A rod antenna must hang clear of a drone's deck. Radii are from the aircraft's axis, heights from the deck's top. The deck has an ear there, 16 mm wide, that ends at radius 181, with one M3 thread at radius 175. The seal of a hood occupies everything inside radius 169.5. The antenna hangs at radius 190. It is 10 mm across at its shoulder, weighs 9 g, and passes a 6.35 mm threaded stub up through the tab. That stub is 6 mm long and takes a nut 2 mm thick and 8 mm across flats. Hands and crops brush against the rod, and spray wets it. Two per aircraft, so 800 a year.

All the faces lie in one plane, so a flat tab will do: laser-cut from 3.04 mm 6061-T6, tumbled to take off sharp edges and anodised. With the 2 mm nut it uses 5.04 mm of the stub's 6 mm.

The tab starts at radius 170.3, just clear of the hood's seal. Its neck is 11 mm wide and stays within the 16 mm ear; a 3.4 mm hole takes the M3 screw. Beyond the ear it widens to a head 22 mm across that ends at radius 197. A 6.5 mm hole at radius 190 passes the stub, and both nut and shoulder seat fully on metal. The antenna's shoulder begins at radius 185, 4 mm outside the ear. All outer corners are rounded to 2 or 3 mm.

The part in CadQuery (millimetres):

```python
"""Antenna tab."""

import cadquery as cq

PLATE_R = 170
RING_T = 3.04
M3_CLEAR = 3.4
ANTENNA_SCREW_R = 175
ANTENNA_R = 190

plan = [
    (PLATE_R + 0.3, -5.5),
    (ANTENNA_R - 7, -5.5),
    (ANTENNA_R - 5, -11),
    (ANTENNA_R + 7, -11),
    (ANTENNA_R + 7, 11),
    (ANTENNA_R - 5, 11),
    (ANTENNA_R - 7, 5.5),
    (PLATE_R + 0.3, 5.5),
]

result = (
    cq.Workplane("XY")
    .polyline(plan)
    .close()
    .extrude(RING_T)
    .edges("|Z except >X")
    .fillet(2)
    .edges("|Z and >X")
    .fillet(3)
    .faces(">Z")
    .workplane(origin=(0, 0, 0))
    .moveTo(ANTENNA_SCREW_R, 0)
    .hole(M3_CLEAR)
    .moveTo(ANTENNA_R, 0)
    .hole(2 * 3.25)  # takes an SMA bulkhead
)
```
